This block ends the swing of a robot's turret in both directions. A pin under the turret strikes a sacrificial steel cup on either side of it.

Datum: centre of the slot floor in the base, 298 mm from the swing axis; x radial, y along the swing, z up.
- Slot: 90.1 mm wide along y, 12 mm deep, with four M12 threads at x = ±41.5, y = ±31.
- Cups: 40 mm across with a 4 mm wall, 44 mm long, axis at z = 43, outer ends at y = ±52. Each is held by a central M5 screw.
- Pin: 44 mm wide, lower end at z = 23. After a crash its face stands at y = 25. Turning as it comes, it needs a passage 52 mm wide.
- Height limit: z = 65.
- Must bear 200 kN along y without giving way, from either side.
- One per robot, 300 a year.

With the cup ends at ±52 and the cups 44 long, 16 mm remains between them, and that is the web they stand on. The pin has to follow a folding cup inward, so the web sits between two posts with a 56 mm gap.

I mill it from S355 flat bar, 110 × 90 × 63 mm. Two pockets, 47 mm deep with 8 mm corners, leave the web, two 27 mm posts and a 16 mm floor, which clears the pin by 7 mm.

Bending governs the web. The cup's wall stands on average 16.5 mm from a post, so 200 kN asks 200,000 × 16.5 / 2 / (3,008 + 2,688) = 290 MPa of the fully yielding strip, below the 335 that S355 keeps at 63 mm. The smaller section is the strip's middle, which the M5 thread pierces. The slot's flank takes the thrust: 200,000 / (110 × 12) = 152 MPa. The screws resist tipping; their heads are sunk 12 mm. One M5 thread right through the web serves both cups.

CAD program (build123d, mm):

```python
"""Stop block."""

import math
from collections import namedtuple
from build123d import *

STOCK = 4
LEAD_IN = 1
PITCH = {3: 0.5, 4: 0.7, 5: 0.8, 6: 1, 8: 1.25, 10: 1.5, 12: 1.75, 16: 2, 20: 2.5}
CLEAR = {3: 3.4, 4: 4.5, 5: 5.5, 6: 6.6, 8: 9, 10: 11, 12: 13.5, 16: 17.5, 20: 22}
HEAD = {3: 5.5, 4: 7, 5: 8.5, 6: 10, 8: 13, 10: 16, 12: 18, 16: 24, 20: 30}
STOP_BLOCK, STOP_WEB, STOP_GAP, STOP_SCREWS = (110, 90, 63), 16, 56, (41.5, 31)  # the pin runs in between its posts
CRUSH_D = 40
UP = Vector(0, 0, 1)
FRONT = Vector(1, 0, 0)
LEFT = Vector(0, 1, 0)
RIGHT = Vector(0, -1, 0)


def polar(r, angle):
    return Vector(r * math.cos(math.radians(angle)), r * math.sin(math.radians(angle)))


def corners(*points):
    """A polygon of (x, y) or (x, y, corner radius)."""
    turns = []
    for a, b, c in zip(points[-1:] + points[:-1], points, points[1:] + points[:1]):
        tip, r = Vector(b[:2]), b[2] if len(b) > 2 else 0
        u, v = (Vector(a[:2]) - tip).normalized(), (Vector(c[:2]) - tip).normalized()
        half = math.radians(u.get_angle(v)) / 2
        turns.append((tip + u * r / math.tan(half), tip + (u + v).normalized() * (r / math.sin(half) - r), tip + v * r / math.tan(half)) if r else (tip,))
    edges = []
    for turn, following in zip(turns, turns[1:] + turns[:1]):
        edges += [Edge.make_three_point_arc(*turn)] if len(turn) == 3 else []
        edges.append(Edge.make_line(turn[-1], following[0]))
    return Face(Wire(edges))


def belt(*circles):
    """The outline that a taut belt takes, anticlockwise round circles (x, y, r); a negative r is a hollow."""
    runs = []
    for (x0, y0, r0), (x1, y1, r1) in zip(circles, circles[1:] + circles[:1]):
        side = math.degrees(math.atan2(y1 - y0, x1 - x0) + math.asin((r0 - r1) / math.hypot(x1 - x0, y1 - y0))) - 90
        runs.append((Vector(x0, y0) + polar(r0, side), Vector(x1, y1) + polar(r1, side)))
    edges = []
    for (a, b), (c, _) in zip(runs, runs[1:] + runs[:1]):
        edges += [Edge.make_line(a, b), Edge.make_tangent_arc(b, b - a, c)]
    return Face(Wire(edges))


def oblong(x0, y0, x1, y1, r=0):
    return corners((x0, y0, r), (x1, y0, r), (x1, y1, r), (x0, y1, r))


def spun(*points):
    """A body of revolution about Z from (radius, height) or (radius, height, corner radius)."""
    with BuildPart() as body:
        revolve(Plane.XZ * corners(*points), Axis.Z)
    return body.part


Cut = namedtuple("Cut", "kind way spots d depth more")


def facing(spot, way):
    """The plane through a point that looks along way."""
    across = LEFT if abs(way.X) > 0.9 else FRONT
    return Plane(spot, x_dir=across - way * across.dot(way), z_dir=way)


def feature(kind, way, spots, d, depth, **more):
    return Cut(kind, way, [Vector(s) for s in (spots if isinstance(spots, list) else [spots])], d, depth, more)


def pocket(way, spots, d, depth, cored=0):
    return feature("pocket", way, spots, d, depth, cored=cored)


def drilled(way, spots, d, depth, **more):
    """more: a countersink's diameter."""
    return feature("drill", way, spots, d, depth, **more)


def tapped(way, spots, size, depth):
    return feature("tap", way, spots, size, depth)


def screw_holes(way, spots, size, depth, sunk=0):
    """Clearance holes, counterbored so deep."""
    return [drilled(way, spots, CLEAR[size], depth + 1)] + [pocket(way, spots, HEAD[size] + (2 if size > 6 else 1), sunk)] * bool(sunk)


def window(way, spots, size, r, depth, stock=0):
    """A flat or opening, size long and wide, with round corners."""
    return feature("window", way, spots, 2 * r, depth, size=size, stock=stock)


def tap_drill(size):
    return {8: 6.8, 12: 10.2}.get(size, size - PITCH[size])


def cutter_room(cut):
    """What one cut takes away, with its mouth at the origin."""
    r, deep, point = cut.d / 2, cut.depth, math.tan(math.radians(20))
    if cut.kind == "window":
        (length, width), above = cut.more["size"], cut.more["stock"]
        with BuildPart() as room:
            with BuildSketch(Plane.XY.offset(above)):
                SlotOverall(length, width) if cut.d == width else RectangleRounded(length, width, r)
            extrude(amount=-above - deep)
        return room.part
    if cut.kind == "keyseat":
        return plate(belt(*[(0, side * (cut.more["length"] / 2 - r), r) for side in (-1, 1)]).moved(Pos(0, 0, -deep)), deep)
    if cut.kind == "centre":
        return spun((0, 0), (r, 0), (0, -deep))
    if cut.kind == "spigot":
        return spun((r - LEAD_IN, 0), (r, -LEAD_IN), (r, -deep), (cut.more["outer"] / 2, -deep), (cut.more["outer"] / 2, 0))
    if cut.kind == "face":
        side = [(r, deep + 2 * STOCK), (r, 0), (0, 0)]
    elif cut.kind == "seat" and cut.more["lead"]:
        side = [(r + LEAD_IN, 0), (r, -LEAD_IN)] + ([(r, LEAD_IN - deep), (r + LEAD_IN, -deep)] if cut.more["through"] else [(r, -deep)]) + [(0, -deep)]
    elif cut.kind == "edge":  # of a round opening
        side = [(r + 2 * deep, deep), (r - deep, -2 * deep), (0, -2 * deep)]
    elif cut.kind == "groove":
        side = [(r, -deep), (r, -deep - cut.more["width"]), (0, -deep - cut.more["width"])]
    elif cut.kind == "tap":
        core, floor = tap_drill(cut.d) / 2, -deep - 3 * PITCH[cut.d]
        side = [(r, 0), (r, -deep), (core, -deep), (core, floor), (0, floor - core * point)]
    elif cut.kind == "ream":
        side = [(r, 0), (r, -deep), (r - 0.04, -deep), (r - 0.04, -deep - 2), (0, -deep - 2 - r * point)]
    elif "countersink" in cut.more:
        rim = cut.more["countersink"] / 2
        side = [(rim + 0.5, 0.5), (r, r - rim), (r, -deep), (0, -deep - r * point)]
    else:
        side = [(r, 0), (r, -deep), (0, -deep - r * point * (cut.kind == "drill"))]
    return spun((0, side[0][1]), *side)


def machine(cuts):
    """Takes the cuts out of the part that is being built."""
    rooms = [facing(spot, cut.way).location * room for cut in cuts for room in [cutter_room(cut)] for spot in cut.spots]
    if rooms:
        add(rooms, mode=Mode.SUBTRACT)


def corner_spots(a, b, z):
    return [Vector(sx * a, sy * b, z) for sx in (1, -1) for sy in (1, -1)]


def plate(flat, thickness, cuts=()):
    with BuildPart() as piece:
        extrude(flat, thickness, dir=UP)
        machine(cuts)
    return piece.part


CRUSH_SEATS = [facing(way * STOP_WEB / 2 + UP * (STOP_BLOCK[2] - CRUSH_D / 2), way) for way in (LEFT, RIGHT)]
STOP_CUTS = [window(UP, [(0, side * (STOP_WEB + 50) / 2, STOP_BLOCK[2]) for side in (1, -1)], (STOP_GAP, 50), 8, CRUSH_D + 7), *screw_holes(UP, corner_spots(*STOP_SCREWS, STOP_BLOCK[2]), 12, STOP_BLOCK[2], 12)]
CRUSH_TAP = [tapped(LEFT, CRUSH_SEATS[0].origin, 5, STOP_WEB + 2)]

w, l, h = STOP_BLOCK

result = plate(oblong(-w / 2, -l / 2, w / 2, l / 2), h, STOP_CUTS + CRUSH_TAP)
```
